A hospital robot cart rolls on four swivel castors. Its steel chassis plate, 25 mm thick, lies too high for them, so a distance piece is needed at each corner.

- Chassis underside: 207 mm above the floor. The piece becomes a permanent part of the chassis.
- Chassis edge: it passes about 22.5 mm from each castor's swivel axis.
- Castor: mounting face 130 mm above the floor, flange 44 mm across, threaded stem M12 x 25 pointing up on the swivel axis.
- The wheel trails 36 mm behind that axis.
- Load: the cart weighs 118 kg and somebody may lean on it with 400 N. On an uneven floor two castors carry everything, about 780 N each.
- Castors must be replaceable from below.
- 240 pieces a year.

The two faces fix the length: 207 − 130 = 77 mm. I turn the post from S235 bar, because it is welded to a steel chassis and that grade welds without preheating.

The diameter is 44 mm, equal to the castor's flange. Strength would allow less: 780 N at 36 mm trail makes 28 N·m, and 28,000 / 8,360 gives 3.4 MPa. The full width gives the flange a broad seat and the weld a long seam. That seam can't run all round: the post ends 0.5 mm inside the chassis edge, so up to a third of its rim has no ledge for a 4 mm fillet. The other two thirds, 92 mm long with a throat of 2.8 mm, are enough: 28,000 / 1,400 gives 20 MPa. The lower edge has a 3 mm chamfer, which still leaves 38 mm of flat face.

The M12 thread is blind and 28 mm deep, so the 25 mm stem tightens on its flange and not on the end of the thread. The tapping hole goes 3.5 mm further for the tap's point.

CAD program (CadQuery, mm):

```python
"""Castor post. z = 0 is its lower face, on the castor's flange and 130 above the floor; z points up."""

import cadquery as cq

PITCH = {12: 1.75}
CHASSIS_Z = 207
CASTOR_H = 130
CASTOR_POST_D = 44
CASTOR_THREAD_L = 28

result = (
    cq.Workplane("XY")
    .circle(CASTOR_POST_D / 2)
    .extrude(CHASSIS_Z - CASTOR_H)
    .faces("<Z")
    .chamfer(3)
    .faces("<Z")
    .workplane(origin=(0, 0, 0))
    .hole(12, CASTOR_THREAD_L)
    .faces("<Z")
    .workplane(origin=(0, 0, 0))
    .hole(12 - PITCH[12], CASTOR_THREAD_L + 2 * PITCH[12])
)
```
